This cover closes the camera bay in the belly of a survey aircraft, and the camera looks through it. Lengths are from the lens axis, heights from the belly's lowest point.
- Opening: 61 mm forward to 70 mm aft. Seen from the side it reaches up to 66 mm at the front and 72 mm at the rear, with 20 mm corners.
- The belly is nearly level ahead of the lens and has risen 12 mm at 40 mm aft.
- Glass: 76 mm across, 2 mm thick, to lie level.
- Lens: 72 mm across, its end at 25 mm height.
- A ledge lies under the edge of the 1.9 mm skin. It has four pockets for fastenings, 13 mm wide and 4.2 mm below the outer face: 39 mm each side at 52 forward, 34 mm each side at 60 aft.
- It comes off for camera changes and must stay on in flight.
- Yearly need: 40.

A level glass in a rising belly sets the height. The skin is 12 mm up behind the glass, so I put the glass's lower face at 16 mm. That leaves material under its rear edge, and 7 mm between glass and lens.

The cover is sintered in PA12, because curved shell, window seat and screw bosses then come in one piece and 40 a year need no mould. The shell is 1.9 mm thick like the skin, with a 0.4 mm gap all round. The glass drops in from inside into a 76.3 mm recess and is bonded on a shoulder about 4 mm wide, round a 68 mm hole.

Four 11 mm bosses stand in the ledge's pockets and take 2.9 mm screws, which hold it in flight and still let it come off. Their heads are sunk 2 mm, so only about 0.4 mm stands out.

The part in build123d (millimetres):

```python
"""Camera cover, as it sits in the aircraft: x to the left, y aft with the lens axis at x = 0, y = 866, z up from the belly's lowest point."""

import math
from functools import cache
from types import SimpleNamespace as Sizes
from build123d import *

GLUE = 0.1
PRINT_FIT = 0.3  # a sintered hole is that much wider than what goes into it
CUT, KEEP = Mode.SUBTRACT, Mode.INTERSECT
Y = Vector(0, 1, 0)
Z = Vector(0, 0, 1)
CLEAR = {2.2: 2.4, 2.9: 3.2, 3: 3.4, 4: 4.5, 5: 5.5, 6: 6.6}  # clearance holes
POD = [
    (76, 43, 72, 158, 115, 2, 2, 0, 0),
    (130, 57, 54, 208, 123, 2.2, 2.2, 0.01, 0),
    (200, 71, 38, 261, 142, 2.5, 2.6, 0.03, 0),
    (292, 82, 28, 311, 168, 3.2, 3, 0.06, 18),
    (400, 87, 22, 350, 180, 3.9, 3.2, 0.06, 21),
    (520, 88, 14, 367, 188, 4.3, 3.4, 0.06, 20),
    (620, 88, 8, 365, 188, 4.3, 3.4, 0.06, 16),
    (740, 88, 2, 360, 184, 4.2, 3.4, 0.06, 8),
    (850, 84, 0, 353, 182, 3.7, 3.2, 0.06, 0),
    (965, 68, 44, 340, 215, 3, 2.6, 0.06, 0),
    (1010, 51, 140, 329, 258, 2.3, 2.2, 0.02, 0),
    (1048, 36, 230, 320, 280, 2, 2, 0, 0),
    (1066, 30, 255, 315, 285, 2, 2, 0, 0),
    (1079, 30, 255, 315, 285, 2, 2, 0, 0),
]
WALL = 1.9
LINER = 4.2
NOSE_Y = POD[0][0]
COWL_Y = 292
POD_END = POD[-1][0]
TROUGH_HALF = 42
SWELL = Sizes(rows=[(NOSE_Y, 0), (215, 0), (262, 12), (COWL_Y, 12), (400, 8), (520, 3), (620, 0), (POD_END, 0)], under=38, up=40, down=90)
HATCH_GAP = 0.4
HATCH_LAP = 9
HATCHES = {
    "parachute": Sizes(corners=[(292, 360, 0), (336, 303, 24), (430, 328, 200), (518, 346, 10), (514, 400, 0)], catches=[], tongues=[], fast=None),
    "avionics": Sizes(corners=[(855, 400, 0), (855, 304, 10), (935, 302, 10), (935, 400, 0)], catches=[(862, -24), (862, 24)], tongues=[(926, 0)], fast="magnet"),
    "cushion": Sizes(corners=[(580, -30, 0), (778, -30, 0), (778, 42, 18), (580, 46, 18)], catches=[(589, 160), (589, 200), (769, 160), (769, 200)], tongues=[], fast="magnet"),  # under the centre of gravity
    "camera": Sizes(corners=[(805, -30, 0), (936, -30, 0), (936, 72, 20), (805, 66, 20)], catches=[(814, 155), (814, 205), (926, 155), (926, 205)], tongues=[], fast="screw"),
}
CATCH_DEPTH = 4.2
FIREWALL = 6
FIREWALL_Y = 300
CAMERA = Sizes(y=866, body=80, high=84, lens=72, lens_long=76, bolts=32, plate=3, mounts=(52, 28), window=76, window_z=16, socket=56, plug=(14, 16))
EXHAUST_FROM = Vector(-82, 288, 209)
EXHAUST_TO = Vector(-108, 600, 176)


def frame(origin, z=Z, x=None):
    return Location(Plane(origin=origin, z_dir=z) if x is None else Plane(origin=origin, x_dir=x, z_dir=z))


def point(place, x=0, y=0, z=0):
    return (place * Pos(x, y, z)).position


def way(place, axis):
    return point(place, *axis) - place.position


def round_(place, d, z0, z1, mode=Mode.ADD):
    """A boss, or with CUT a hole, along the z of that place."""
    with Locations(place * Pos(0, 0, (z0 + z1) / 2)):
        Cylinder(d / 2, abs(z1 - z0), mode=mode)


def block(place, xs, ys, zs, mode=Mode.ADD):
    with Locations(place * Pos(sum(xs) / 2, sum(ys) / 2, sum(zs) / 2)):
        Box(abs(xs[1] - xs[0]), abs(ys[1] - ys[0]), abs(zs[1] - zs[0]), mode=mode)


def prism(place, sketch, z0, z1, mode=Mode.ADD):
    extrude(place * Pos(0, 0, z0) * sketch, amount=z1 - z0, dir=way(place, Z), mode=mode)


def outline(corners, grow=0):
    """A sketch through corners (u, v) or (u, v, radius), grown all round."""
    with BuildSketch() as sketch:
        Polygon(*[c[:2] for c in corners], align=None)
        for u, v, *radius in corners:
            if radius and radius[0]:
                fillet(sketch.vertices().sort_by_distance((u, v, 0))[0], radius[0])
        if grow:
            offset(amount=grow, kind=Kind.INTERSECTION)
    return sketch.sketch


def spline(points):
    return Edge.make_spline(points, parameters=list(range(len(points))))


def steps(a, b, step):
    count = max(math.ceil(abs(b - a) / step), 1)
    return [a + (b - a) * k / count for k in range(count + 1)]


def smooth(rows, at):
    """The row at that place, on curves that pass through the given rows and never overshoot them."""
    k = min(max(sum(row[0] <= at for row in rows) - 1, 0), len(rows) - 2)
    rates = lambda i: [(b - a) / (rows[i + 1][0] - rows[i][0]) for a, b in zip(rows[i][1:], rows[i + 1][1:])]
    slopes = lambda i: [2 * p * q / (p + q) if p * q > 0 else 0 for p, q in zip(rates(max(i - 1, 0)), rates(min(i, len(rows) - 2)))]
    h = rows[k + 1][0] - rows[k][0]
    t = (at - rows[k][0]) / h
    return [(1 + 2 * t) * (1 - t) ** 2 * a + t * (1 - t) ** 2 * h * p + t * t * (3 - 2 * t) * b + t * t * (t - 1) * h * q for a, b, p, q in zip(rows[k][1:], rows[k + 1][1:], slopes(k), slopes(k + 1))]


SIDE_VIEW = Location(Plane.YZ)  # sketch in y and z, extrude along x
pod_row = cache(lambda y: smooth(POD, y))
swell = cache(lambda y: smooth(SWELL.rows, y)[0])


def hump(off):
    """1 in the middle, and nothing from -1 and 1 outward."""
    return max(1 - off * off, 0) ** 3


def exhaust_at(y):
    return EXHAUST_FROM + (EXHAUST_TO - EXHAUST_FROM) * ((y - EXHAUST_FROM.Y) / (EXHAUST_TO.Y - EXHAUST_FROM.Y))


def pod_point(y, angle):
    """The skin at y, so many degrees from the top toward the left side."""
    half, belly, top, mid, full_top, full_belly, draft, trough = pod_row(y)
    c, s = math.cos(math.radians(angle)), math.sin(math.radians(angle))
    power, high = (full_top, top - mid) if c > 0 else (full_belly, mid - belly)
    r = (abs(c) ** power + abs(s) ** power) ** (-1 / power)
    x = half * r * s
    z = mid + (high - draft * abs(x)) * r * c
    if x < 0:
        off = z - exhaust_at(y).Z
        x += trough * hump(off / TROUGH_HALF) - swell(y) * hump((off + SWELL.under) / (SWELL.up if off > -SWELL.under else SWELL.down))
    return Vector(x, y, z)


def pod_normal(y, angle):
    return (pod_point(y, angle + 0.01) - pod_point(y, angle - 0.01)).cross(pod_point(y + 0.1, angle) - pod_point(y - 0.1, angle)).normalized()


def pod_under(y, angle, depth):
    """The point of the same section that lies that deep under the skin."""
    n = pod_normal(y, angle)
    return pod_point(y, angle) - Vector(n.X, 0, n.Z) * (depth / (1 - n.Y**2))


def on_pod(y, angle, depth=0):
    """A place on the skin: z outward, y aft."""
    n = pod_normal(y, angle)
    return frame(pod_point(y, angle) - n * depth, n, Y.cross(n))


def pod_curve(y, side, depth=0, seam=0):
    """Half a section, from the top seam to the belly seam."""
    points = [pod_under(y, side * angle, depth) for angle in steps(0, 180, 4.5)]
    return [Vector(side * seam, y, p.Z) if k in (0, len(points) - 1) else p for k, p in enumerate(points)]


def pod_wire(y, depth):
    return Wire([spline(pod_curve(y, 1, depth)), spline(pod_curve(y, -1, depth)[::-1])])


@cache
def pod_body(y0, y1, depth=0):
    return Solid.make_loft([pod_wire(y, depth) for y in steps(y0, y1, 16)])


def hatch_ends(hatch):
    ys = [corner[0] for corner in hatch.corners]
    return max(min(ys) - HATCH_LAP - 3, FIREWALL_Y + FIREWALL + 1), max(ys) + HATCH_LAP + 3


def cover(name):
    hatch = HATCHES[name]
    y0, y1 = hatch_ends(hatch)
    with BuildPart() as part:
        add(pod_body(y0, y1))
        add(pod_body(y0 - 2, y1 + 2, WALL), mode=CUT)
        prism(SIDE_VIEW, outline(hatch.corners, -HATCH_GAP), -100, 100, KEEP)
        for place in (on_pod(*c) for c in hatch.catches):
            round_(place, 11, -CATCH_DEPTH, -1)
            if hatch.fast == "magnet":
                round_(place, 8 + PRINT_FIT, -CATCH_DEPTH, 3 + GLUE - CATCH_DEPTH, CUT)
            else:
                round_(place, CLEAR[2.9], -CATCH_DEPTH, 0, CUT)
                round_(place, 6.2, -2, 1, CUT)
        for y, angle in hatch.tongues:  # they hook under the nearer end of the ledge
            out = 1 if y > (y0 + y1) / 2 else -1
            block(on_pod(y, angle), (-7, 7), (-7 * out, -4 * out), (-7, -1))
            block(on_pod(y, angle), (-7, 7), (-7 * out, 8 * out), (-7, -LINER - 0.8))
    return part.part


axis = Pos(0, CAMERA.y, 0)
with BuildPart() as seat:
    round_(axis, CAMERA.window + 4, -5, CAMERA.window_z + 2)
    add(pod_body(CAMERA.y - 48, CAMERA.y + 48, 1), mode=KEEP)
with BuildPart() as part:
    add(cover("camera"))
    add(seat.part)
    round_(axis, CAMERA.window - 8, -5, 40, CUT)
    round_(axis, CAMERA.window + PRINT_FIT, CAMERA.window_z, 40, CUT)

result = part.part
```
